A rover's wheel needs a shaft of its own, so that landings do not reach the gearmotor. Distances run outward from the box wall's outer face, in mm.

- Two ball bearings, bore 10, inner rings 13.8 outside: from -25 to -19 and from -11.3 to -5.3. The housing between them is 22 in bore.
- A lip seal for a 10 mm shaft: -5 to -1. The shaft enters it from inside.
- Motor shaft: 6 mm, 5.5 over its flat, tip at -10; the flat is 12 long. It must be fixed on the bench without play and be removable.
- Wheel hub: 7 mm bore from 4.5 to 25, with a 2.5 mm cross pin at 20 and an M4 set screw at 10, on the same side.
- Torque: 1.2 N m peak. Wheel load: 190 N at 40.9.
- Wet grit outside.
- Quantity: 600 a year.

Bending decides the wheel end. Where the 7 mm neck begins, 190 N acts 39.4 mm away and gives 224 MPa. Tempered 420 stainless yields at about 600 MPa, resists the wet and can be hardened. I turn it from bar, harden the wheel end against seal wear and grit, and grind journals and neck together.

A reamed 6 mm socket takes the motor shaft. Two M4 set screws clamp it through a 15.5 mm collar between the bearings, one on the flat and one 120 degrees round. They remove all play, and a plain round socket needs no broaching. Shoulders of 12.5 mm touch only the bearings' inner rings.

A cone leads from neck to journal, so the shaft slides through the seal without cutting it. On the neck, a shallow flat receives the hub's set screw, and a 2.5 mm cross hole its pin. The last 2 mm taper to enter the hub easily.

The part in build123d (millimetres):

```python
"""Axle."""

from build123d import *

SHAFT_D = 6
SHAFT_PLAY = 0.02
SHAFT_FLAT = 5.5
MOTOR_Z = -31.5  # the gearbox's face, from the side wall's outer face
RING_L = 6.4
END_FLOAT = 0.1
BEARING_W = 6
LEAD_IN = 0.4
GUARD_T = 1
SEAL_W = 4
SEAT_Z = -GUARD_T - SEAL_W - 0.3  # the shoulder of the outer bearing
AXLE_FROM, AXLE_TO = MOTOR_Z + RING_L + END_FLOAT, 25
BEARINGS_Z = (SEAT_Z - BEARING_W, AXLE_FROM)
JOURNAL_D, SHOULDER_D, UNDERCUT = 10.01, 12.5, (9.7, 1.1)  # m5 in the bearings; diameter and width of the grinding reliefs
NECK_D, NECK_PLAY, NECK_FROM, NECK_FLAT = 7, 0.02, 1.5, (6.35, 0.5)  # a cone leads from it into seal and bearing
NECK_LEAD = (0.5, 2)  # depth and length of the taper at its end, which clears what the reamer leaves in the hub
SOCKET_DEEP, SOCKET_DRILLED, REAM_STOCK = 16.5, 17.5, 0.2  # reamed H7 for the 6 mm D-shaft, which enters 15
CLAMP_D, CLAMP_STEP, CLAMP_SCREW = 15.5, 0.5, (4, 5)  # the collar between the bearings, how far it stands back from them, and its set screws
CLAMP_SEATS = [(0, SHAFT_FLAT - SHAFT_D / 2), (120, (SHAFT_D - SHAFT_PLAY) / 2)]  # degrees from the flat, and radius at which each screw bears
SET_SCREW_Z = 10
PIN_D = 2.5
PIN_Z = 20
UP = (Align.CENTER, Align.CENTER, Align.MIN)


def turned(points):
    """A solid of revolution about z from (radius, z) corners."""
    with BuildPart(mode=Mode.PRIVATE) as solid:
        with BuildSketch(Plane.XZ):
            Polygon(*points, align=None)
        revolve(axis=Axis.Z)
    return solid.part


SHOULDERS_Z = (AXLE_FROM + BEARING_W, BEARINGS_Z[0])
CLAMP_FROM, CLAMP_TO = SHOULDERS_Z[0] + CLAMP_STEP, SHOULDERS_Z[1] - CLAMP_STEP
CLAMP_AXES = [Rot(0, 0, angle) * Location((0, 0, sum(SHOULDERS_Z) / 2), (-90, 0, 0)) for angle, _ in CLAMP_SEATS]
NECK_R = (NECK_D - NECK_PLAY) / 2
AXLE_INNER = [(JOURNAL_D / 2 - LEAD_IN, AXLE_FROM), (JOURNAL_D / 2, AXLE_FROM + LEAD_IN), (JOURNAL_D / 2, SHOULDERS_Z[0]), (SHOULDER_D / 2, SHOULDERS_Z[0]),
              (SHOULDER_D / 2, CLAMP_FROM), (CLAMP_D / 2, CLAMP_FROM)]
AXLE_OUTER = [(CLAMP_D / 2, CLAMP_TO), (SHOULDER_D / 2, CLAMP_TO), (SHOULDER_D / 2, SHOULDERS_Z[1]), (JOURNAL_D / 2, SHOULDERS_Z[1]), (JOURNAL_D / 2, -GUARD_T),
              (NECK_R, NECK_FROM), (NECK_R, AXLE_TO - NECK_LEAD[1]), (NECK_R - NECK_LEAD[0], AXLE_TO)]
UNDERCUTS_Z = (SHOULDERS_Z[0] - UNDERCUT[1], SHOULDERS_Z[1])
NECK_FLAT_Y = NECK_D / 2 - NECK_FLAT[1]
PIN_AXIS = Location((0, 0, PIN_Z), (-90, 0, 0))

with BuildPart() as axle:
    add(turned([(0, AXLE_FROM), *AXLE_INNER, *AXLE_OUTER, (0, AXLE_TO)]))
    with BuildSketch(Plane.XZ), Locations([(UNDERCUT[0] / 2, z) for z in UNDERCUTS_Z]):
        Rectangle(SHOULDER_D, UNDERCUT[1], align=Align.MIN)
    revolve(axis=Axis.Z, mode=Mode.SUBTRACT)
    with Locations(Location((0, 0, AXLE_FROM), (180, 0, 0))):
        CounterSinkHole(SHAFT_D / 2, SHAFT_D / 2 + LEAD_IN, SOCKET_DEEP, 90)
        Hole((SHAFT_D - REAM_STOCK) / 2, SOCKET_DRILLED)
    with Locations(CLAMP_AXES):
        Cylinder(CLAMP_SCREW[0] / 2, CLAMP_D, align=UP, mode=Mode.SUBTRACT)
    with Locations((0, NECK_FLAT_Y + NECK_D / 2, SET_SCREW_Z)):
        Box(NECK_D, NECK_D, NECK_FLAT[0], mode=Mode.SUBTRACT)
    with Locations(PIN_AXIS):
        Hole(PIN_D / 2)

result = axle.part
```
